An artificial forearm needs a holder for its battery, between the end of the wearer's limb and the wrist. 250 are needed a year. Positions are from the middle of the cells, x toward the wrist.

- Two pouch cells, each 70 × 35 × 6 mm and 30 g. They may swell slightly and must not be pierced or squeezed. Their leads leave toward the wrist, at y = -14 to -1.
- The arm's inside there is about 55 mm wide and 51 mm high.
- Rear support: a slot 30.2 × 3.2 mm, from x = -44 to -38.
- Front support: two rests with slots 3.3 mm high, from x = 38.5 to 48.5. The slots lie level with the rear one, about half way up the arm's inside. They hold anything lying between 15 and 20 mm either side of the middle.
- A circuit board of 44 × 36 × 1.6 mm hangs underneath, with holes at x = -30 and -4.5, y = ±14.5. Leave 5 mm over it.
- A flat lid closes the top, with screw holes at (-22.5, ±21) and (38.5, 3). A soft foam pad, 60 × 30 × 1.5 mm, lies between it and the upper cell.

Side by side the cells would be 70 mm wide, and the arm offers 55, so they lie stacked in one box. Its pocket is 71 × 36 mm and 13 mm deep, which leaves 1 mm each way for swelling. In height the foam pad fills that gap, pressed from 1.5 to 1 mm. It yields as the cells swell, but only to about a third of its thickness, 0.5 mm, so the room there is about 0.5 mm. Pouch cells are usually given a tenth of their thickness, here 1.2 mm. As drawn, the pocket is therefore too shallow, and swollen cells would be squeezed. It must be 12 + 1.2 + 0.5 = 13.7 mm deep, so walls, ears and lid must rise by 0.7 mm; the arm has over 1.5 mm to spare above the lid's front corners. The pad then starts 0.2 mm clear, and adhesive tape under each cell keeps it in place.

Box, supports and screw bosses are one piece of laser-sintered PA12. At 250 a year it needs no mould, and the undercut shape costs nothing extra.

The floor is 3 mm thick and runs out as a 30 mm tab at the rear and two 5 mm prongs in front, so the box slides into its supports along the arm. The prongs' corners are chamfered to find the slots. Walls are 2 mm. A 13 mm window in the front wall lets the leads out.

Four bosses, 5.5 mm high, carry the board. Their screw holes stop at the floor, so no screw can reach a cell. Three ears beside the pocket take the lid's screws for the same reason.

CAD program (FreeCAD, mm):

```python
"""Cell tray. X runs toward the wrist and Z toward the lid. The middle of the cells is at x = -85.5, y = 0; z = 0 is the middle of the floor's thickness."""

import FreeCAD as App
import Part
from FreeCAD import Vector

PZ = Vector(0, 0, 1)
NZ = Vector(0, 0, -1)
SIDES = (1, -1)

CELL_SIZE, CELL_X, TRAY_X, TRAY_T, TRAY_TAB, TRAY_BOSS = (70, 35, 6), -85.5, (-129.5, -120), 3, 30, 5.5
TRAY_WALL = 2
CELL_PLAY = 1
LEAD_WINDOW = (-14, -1)
TRAY_L, TRAY_W = (size + CELL_PLAY + 2 * TRAY_WALL for size in CELL_SIZE[:2])
TRAY_TOP = TRAY_T / 2 + 2 * CELL_SIZE[2] + CELL_PLAY
CELL_SCREWS = [(-108, 21), (-108, -21), (-47, 3)]
PRONG_W = 5
PRONG_END = -40
PACK_BOARD = App.Placement(Vector(-97, 0, -TRAY_T / 2 - TRAY_BOSS), App.Rotation(Vector(1, 0, 0), 180))  # the battery board hangs under the tray
PACK_HOLES = [(x, s * 14.5) for x in (-18.5, 7) for s in SIDES]


def slab(x0, x1, y0, y1, z0, z1):
    return Part.makeBox(x1 - x0, y1 - y0, z1 - z0, Vector(x0, y0, z0))


def rod(at, along, d, length):
    return Part.makeCylinder(d / 2, length, at, along)


def prong(y0, y1, c=0.8):
    x0, x1, z = PRONG_END - 12, PRONG_END, -TRAY_T / 2
    points = [(x0, y0), (x1 - c, y0), (x1, y0 + c), (x1, y1 - c), (x1 - c, y1), (x0, y1), (x0, y0)]
    outline = Part.makePolygon([Vector(x, y, z) for x, y in points])
    return Part.Face(outline).extrude(Vector(0, 0, TRAY_T))


# tab and prongs
tab = slab(TRAY_X[0], CELL_X, -TRAY_TAB / 2, TRAY_TAB / 2, -TRAY_T / 2, TRAY_T / 2)
prongs = [prong(y - PRONG_W / 2, y + PRONG_W / 2) for y in [s * (TRAY_W - PRONG_W) / 2 for s in SIDES]]

body = slab(CELL_X - TRAY_L / 2, CELL_X + TRAY_L / 2, -TRAY_W / 2, TRAY_W / 2, -TRAY_T / 2, TRAY_TOP)
height = TRAY_TOP + TRAY_T / 2
body = body.makeFillet(TRAY_WALL, [e for e in body.Edges if e.BoundBox.ZLength > height - 0.01])
posts = [rod(Vector(x, y, -TRAY_T / 2), PZ, 5.6, height) for x, y in CELL_SCREWS]
tray = body.multiFuse([tab] + prongs + posts).removeSplitter()

inner_l, inner_w = TRAY_L - 2 * TRAY_WALL, TRAY_W - 2 * TRAY_WALL
tray = tray.cut(slab(CELL_X - inner_l / 2, CELL_X + inner_l / 2, -inner_w / 2, inner_w / 2, TRAY_T / 2, TRAY_T / 2 + TRAY_TOP))
tray = tray.cut(slab(CELL_X, PRONG_END, *LEAD_WINDOW, TRAY_T / 2, TRAY_TOP))
for x, y in CELL_SCREWS:
    tray = tray.cut(rod(Vector(x, y, TRAY_TOP), NZ, 1.7, TRAY_BOSS))
for x, y in PACK_HOLES:  # blind, so that no screw reaches a cell
    at = PACK_BOARD.multVec(Vector(x, y, 0))
    tray = tray.fuse(rod(at, PZ, 5, TRAY_BOSS))
    tray = tray.cut(rod(at, PZ, 1.7, TRAY_BOSS))

result = tray.removeSplitter()
Part.show(result)
```
